A drone's two-bladed folding propeller needs a hub piece between the motor and the blade pivots, 2,000 a year, for use in pesticide mist. From the rotor axis, the motor's flat top offers four M3 threads on a 25 mm circle, at 45° to the blade line, and a 16 mm shaft head that stands 2 mm proud; the blades turn on M5 screws at 34 mm on either side, each root reaching 19 mm inward and sideways from its pivot, 19.6 mm at the rounded corners between, and swinging 94° each way, in a stack 10 mm high that a flat strap covers. Each blade pulls outward with 2.7 kN, 5.5 mm above the surface it rests on, and the motor passes up to 6 N m and 135 N of lift.

Blade pull decides the material, and the two blade seats must be level with each other. The clamp is milled from 6061-T6 flat bar, with outline, seats and holes in one set-up.

It is a 26 mm wide bar with round ends, 8 mm thick under the blades, so each M5 pivot screw gets more than eight turns of thread. The strap above shares the pull. By levers the clamp takes 2.7 x 4.5 / 10 = 1.2 kN, which beside the M5 hole means 1,200 / (21 x 8) = 7 MPa.

In the middle a block rises to 18 mm and carries the strap at exactly the height of the blade stack. It is 28 mm long, so its faces stand 20 mm from the pivots and clear the roots by 1 mm with the blades straight out, and by 0.4 mm as the rounded corners swing past. A 16.1 mm bore centres the hub on the shaft head. Four 3.4 mm holes let long M3 screws clamp strap, hub and motor together; at 6 N m each carries 120 N sideways.

The part in OpenSCAD (millimetres):

```openscad
// Blade clamp.

$fn = 96;

SIDES = [-1, 1];  // the hub's two ends, one for each blade
CLEAR_3 = 3.4;  // ISO 273 medium
HUB_CIRCLE = 25;
HUB_WIDE = 26;
HUB_PLATE = 8;
HUB_BLOCK = 28;
BLADE_PIVOT = 34;
BLADE_TAP = 5;
ROOT_T = 8;
WASHER_T = 0.5;
BLADE_SPRING = 1;
BLADE_BUSH = [16, 5.1, ROOT_T + 2 * WASHER_T + BLADE_SPRING];  // the screw is tightened on it, and a wave washer sets the friction
SHAFT_HEAD = 16;
HUB_HIGH = HUB_PLATE + BLADE_BUSH[2];
eps = 0.01;

module hub_plan() {
    difference() {
        hull()
            for (x = SIDES)
                translate([x * BLADE_PIVOT, 0])
                    circle(d = HUB_WIDE);
        for (k = [0 : 3])
            rotate(45 + 90 * k)
                translate([HUB_CIRCLE / 2, 0])
                    circle(d = CLEAR_3);
    }
}

module clamp() {
    difference() {
        linear_extrude(HUB_HIGH)
            hub_plan();

        // room for the blade roots on both sides of the block
        for (x = SIDES)
            translate([x * (HUB_BLOCK / 2 + 20) - 20, -HUB_WIDE, HUB_PLATE])
                cube([40, 2 * HUB_WIDE, HUB_HIGH]);

        // shaft head
        translate([0, 0, -eps])
            cylinder(r = SHAFT_HEAD / 2 + 0.05, h = HUB_HIGH + 2 * eps);

        // threads for the blade screws
        for (x = SIDES)
            translate([x * BLADE_PIVOT, 0, -eps])
                cylinder(d = BLADE_TAP, h = HUB_PLATE + 2 * eps);
    }
}

clamp();
```
